Wire of 0.25 mm is wound tightly round the 24 teeth of a motor core and must not touch the steel's sharp end edges. This part covers one end of the core; both ends get one, so 4,000 are needed a year. Take the core's end face as zero. The teeth are 1.3 mm wide with 0.1 of coat a flank, and they end at radius 17.5; slot roots lie at radius 10.2, where three slots, 120° apart, are left bare of coat, and the coils start at 12.2. A fixed tube of 19.2 mm passes through the middle. At one end a wiring carrier rests at height 0.8, with three lugs 1.5 wide that reach from radius 9.7 to 10.5 and 0.7 down, at 30°, 150° and 270° from a slot's centre. At the other, a turning face passes at 1.15 out to radius 11.5, and from there it slopes away from the core at 45°. The mould opens in one straight pull.

The wire needs a smooth bend and the part needs a way to find the teeth by itself. A spoke lies on each tooth, 1.5 mm wide like the coated steel, with a half-round back of 0.75 mm radius whose centre is 0.2 above the core. The wire therefore leaves the flank without meeting an edge.

A hub 0.8 mm high ties the spokes together and stays 0.35 below the turning face. Its 19.4 mm bore clears the tube. Three pegs of 1.56 mm drop into slot roots with 0.03 of play a side, inside the coils, and so centre and clock the part. Three notches, 1.6 wide, take the lugs. Both ends use the same moulding, so one mould does. PA6-GF30 keeps the thin spokes stiff under wire tension, and everything draws along the axis.

CAD program (build123d, mm):

```python
"""End insulator. A round-backed spoke on the end of each tooth carries the wire over the sharp steel. Three pegs centre and clock it in the slots,
and three notches take the lugs of the plug carrier; z = 0 against the core."""

from build123d import *

LEAD_IN = 0.3
SLOTS = 24
TOOTH_W = 1.3
SLOT_COAT = 0.1  # epoxy on the flanks of the teeth
INSULATOR_RISE, INSULATOR_H, INSULATOR_D, INSULATOR_BORE, INSULATOR_HUB_D = 0.2, 0.8, 34, 19.4, 24
SPOKE_W = TOOTH_W + 2 * SLOT_COAT
PEG_R, PEG_D, PEG_L = 11.2, 1.56, 1.5  # three pegs in the bare roots of three slots, with 0.03 of play a side
NOTCH_W, NOTCH_DEPTH, NOTCH_ANGLE = 1.6, 0.95, 30
TOOTH_ANGLES = [(k + 0.5) * 360 / SLOTS for k in range(SLOTS)]
ON_FLOOR = (Align.CENTER, Align.CENTER, Align.MIN)

spoke_from = INSULATOR_HUB_D / 2 - 0.15
with BuildPart() as spoke:
    with BuildSketch(Plane.YZ.offset(spoke_from)):
        SlotCenterToCenter(2 * INSULATOR_RISE, SPOKE_W, rotation=90)
        split(bisect_by=Plane.ZX)
    extrude(amount=INSULATOR_D / 2 - spoke_from)
with BuildPart() as insulator:
    Cylinder(INSULATOR_HUB_D / 2, INSULATOR_H, align=ON_FLOOR)
    Hole(INSULATOR_BORE / 2)
    with PolarLocations(INSULATOR_BORE / 2, 3, NOTCH_ANGLE):
        Box(2 * NOTCH_DEPTH, NOTCH_W, INSULATOR_H, align=ON_FLOOR, mode=Mode.SUBTRACT)
    with PolarLocations(0, SLOTS, TOOTH_ANGLES[0]):
        add(spoke.part)
    with PolarLocations(PEG_R, 3):
        Cylinder(PEG_D / 2, PEG_L, align=(Align.CENTER, Align.CENTER, Align.MAX))
    chamfer(insulator.edges().group_by(Axis.Z)[0], LEAD_IN)

result = insulator.part
```
